A robot's hand turns on the end of its forearm, on a shaft held by two angular-contact bearings, 30 by 42 by 7 mm. With heights from the forearm's underside, the bearings fill 14.25 to 21.25 and 23 to 30, level with the forearm's top. A pulley's hub enters the lower bearing from below up to height 17; it has six M3 threads on a 23 mm circle from 0° and a 3 mm dowel hole on it at 30°, and a shim of about 1 mm on its end sets the preload. The hand seats at height 39 with a 56 mm socket 6 mm deep, four M4 screws on a 44 mm circle from 75°, a 3 mm dowel at 139° and three levelling screws that push on the seat. A vacuum fitting 10 mm across passes through. The load is 6 N m of tilt and 6.7 N m of torque. 600 a year.

Preload needs the two inner rings drawn together, so shaft and pulley form a split spool: the shaft enters from above, the pulley from below, and six M3 screws pull them onto the shim. The shaft's 30 mm journal runs from height 30 down to 18. It fills the upper bearing and the top of the lower one, and keeps them in line.

I turn it from 303 and passivate it. Stainless steel gives the levelling screws a hard seat and the M4 screws strong threads, and needs no plating on the bearing fit.

A step 33.2 mm across and 0.5 mm high presses on the upper inner ring only, and lifts the flange clear of the forearm. The flange is 55.96 mm across, to centre the hand's socket, and 8.5 mm thick, which gives the M4 screws two diameters of thread.

The M3 heads are sunk 3.5 mm, below the hand's seat. A 14 mm bore clears the vacuum fitting by 2 mm all round.

CAD program (CadQuery, mm):

```python
"""Wrist shaft."""

from math import cos, radians, sin, tan
import cadquery as cq

CLEARANCE = {3: 3.4, 4: 4.5, 5: 5.5, 6: 6.6, 8: 9}
DRILL_POINT, JIG_POINT = 140, 118
PRESS = -0.02
FIT = 0.04
LEAD = 0.5
FORE_H = 30
WRIST_BEARING = (30, 42, 7)
PRELOAD_SHIM = (26.6, 29.8, 1)
WRIST_BORE, WRIST_CIRCLE, WRIST_FLANGE, WRIST_TOP, WRIST_SPLIT = 14, 23, 56, 39, 17
HAND_CIRCLE, HAND_CLOCK, HAND_DOWEL_ANGLE = 44, 75, 139


def polar(r, angle, centre=(0, 0)):
    return centre[0] + r * cos(radians(angle)), centre[1] + r * sin(radians(angle))


def circle_of(d, count, start=0, centre=(0, 0)):
    return [polar(d / 2, start + 360 * k / count, centre) for k in range(count)]


WRIST_SCREWS, WRIST_DOWEL = circle_of(WRIST_CIRCLE, 6), polar(WRIST_CIRCLE / 2, 30)
HAND_SCREWS, HAND_DOWEL = circle_of(HAND_CIRCLE, 4, HAND_CLOCK), polar(HAND_CIRCLE / 2, HAND_DOWEL_ANGLE)


def turned(*profile):
    """Revolves the outline (r, z) about Z."""
    return cq.Workplane("XZ").polyline(profile).close().revolve(360, (0, 0), (0, 1))


def hole(*steps, point):
    """A hole whose wall runs through the steps (diameter, depth), and ends in a point of that angle."""
    d, depth = steps[-1]
    return turned((0, 0), *((d / 2, -z) for d, z in steps), (0, -depth - d / 2 * tan(radians(90 - point / 2))))


def reamed(d, depth):
    core = round(d - 0.2, 1)
    return hole((d + 0.6, 0), (d, 0.3), (d, depth), (core, depth), (core, depth + 0.6), point=DRILL_POINT)


def jig_reamed(d, depth):
    return hole((d + 0.6, 0), (d, 0.3), (d, depth + 0.5), point=JIG_POINT)


r, flange, end = WRIST_BEARING[0] / 2, (WRIST_FLANGE - FIT) / 2, WRIST_SPLIT + PRELOAD_SHIM[2]
body = turned(
    (WRIST_BORE / 2, end),
    (r - LEAD, end),
    (r, end + LEAD),
    (r, FORE_H),
    (r + 1.6, FORE_H),
    (r + 1.6, FORE_H + 0.5),
    (flange - 0.3, FORE_H + 0.5),
    (flange, FORE_H + 0.8),
    (flange, WRIST_TOP - LEAD),
    (flange - LEAD, WRIST_TOP),
    (WRIST_BORE / 2 + LEAD, WRIST_TOP),
    (WRIST_BORE / 2, WRIST_TOP - LEAD),
)

result = (
    body.faces(">Z").workplane(origin=(0, 0, WRIST_TOP))
    .pushPoints(WRIST_SCREWS).cboreHole(CLEARANCE[3], 6, 3.5)
    .pushPoints(HAND_SCREWS).hole(4)
    .cut(reamed(3 + PRESS, 5).translate((*HAND_DOWEL, WRIST_TOP)))
    .cut(jig_reamed(3 + PRESS, 5).rotate((0, 0, 0), (1, 0, 0), 180).translate((*WRIST_DOWEL, end)))
)
```
